Background: the first section of a telescopic boom is moved by a cylinder that lies inside the boom. Its rod is fixed and brings the oil for both directions. The part wanted is the cylinder's tube.

- Piston for a 40 mm bore, 38 long, with a seal that stands 0.7 a side over the bore before fitting
- Stroke 500 mm
- Gland at the open end: reaches 44 mm in, outside thread M44 × 1.5 over the first 15 mm
- Closed end: cap with a spigot 39.9 mm in diameter, 5 long
- Pressure up to 200 bar, thrust up to 25 kN
- A square boom tube, 68 mm inside, slides over it
- A carrying flange is bored to suit its outside
- 150 a year

Oil arrives through the rod, so the tube needs no ports and can stay plain outside, which suits its place in a 68 mm square hole.

It is cylinder tube in S355, bought honed to 40 H8, with a 50 mm outside that leaves 9 mm all round. At 200 bar the bore sees 20 × (25² + 20²) / (25² − 20²) = 91 MPa. The thinnest place is the thread's run-out, 44.4 mm inside: 25 kN over 415 mm² is 60 MPa.

Gland, stroke, piston and cap spigot add up to the length: 44 + 500 + 38 + 5 = 587 mm. The tube is faced to that and threaded at one end.

The thread is wider than the bore, so the piston seal passes it without being cut. A 2 mm cone from 41.8 down to 40 then squeezes the seal into the bore. The free seal measures 40 + 2 × 0.7 = 41.4 mm: a mouth of 41.2 mm would catch it by 0.1 mm a side on the cone's sharp edge and could cut it there, while 41.8 mm clears it by 0.2 mm a side.

CAD program (build123d, mm):

```python
"""Inner barrel."""

import math
from types import SimpleNamespace
from build123d import *

STAGE = 500
SMALL = SimpleNamespace(bore=40, od=50, rod=25, thread=44)
GLAND_IN = 44
GLAND_THREAD = 15
RELIEF = 3
PISTON_L = 38
CAP_IN = 5
LEAD_IN = (0.9, 2)  # its mouth clears the free piston seal, which stands 0.7 a side over the bore
PORT_BORE = 6
GLAND_PORT = -37
SPOT_D = 20.5
SPOT_DEPTH = 1.5
UP = (Align.CENTER, Align.CENTER, Align.MIN)
CUT = Mode.SUBTRACT


def tan(angle):
    return math.tan(math.radians(angle))


def barrel_length(stroke):
    return GLAND_IN + stroke + PISTON_L + CAP_IN


FRONT = Rot(0, -90, 0)
DOWN = Rot(180, 0, 0)


def port_place(ram, z):
    return Pos(-ram.od / 2, 0, z) * FRONT


def barrel_of(diameter, z0, z1, mode=Mode.ADD):
    with Locations((0, 0, z0)):
        Cylinder(diameter / 2, z1 - z0, align=UP, mode=mode)


def drilled(places, diameter, depth, point=False):
    """Holes that go down from each place; a blind one ends in the drill's point."""
    with Locations(*places):
        barrel_of(diameter, -depth, 0, CUT)
        if point:
            with Locations(Pos(0, 0, -depth) * DOWN):
                Cone(diameter / 2, 0, diameter / 2 / tan(59), align=UP, mode=CUT)


def port(ram, z, depth):
    """A spot face on the -x side, and an oil hole of that depth."""
    drilled([port_place(ram, z)], SPOT_D, SPOT_DEPTH)
    drilled([port_place(ram, z)], PORT_BORE, depth, point=True)


ram = SMALL
stroke = STAGE
ported = False

with BuildPart() as tube:
    barrel_of(ram.od, -barrel_length(stroke), 0)
    barrel_of(ram.bore, -barrel_length(stroke), 0, CUT)
    barrel_of(ram.thread, -GLAND_THREAD, 0, CUT)
    barrel_of(ram.thread + 0.4, -GLAND_THREAD - RELIEF, -GLAND_THREAD, CUT)
    with Locations(Pos(0, 0, -GLAND_THREAD - RELIEF) * DOWN):
        Cone(ram.bore / 2 + LEAD_IN[0], ram.bore / 2, LEAD_IN[1], align=UP, mode=CUT)
    if ported:
        port(ram, GLAND_PORT, (ram.od - ram.bore) / 2 + 1)

result = tube.part
```
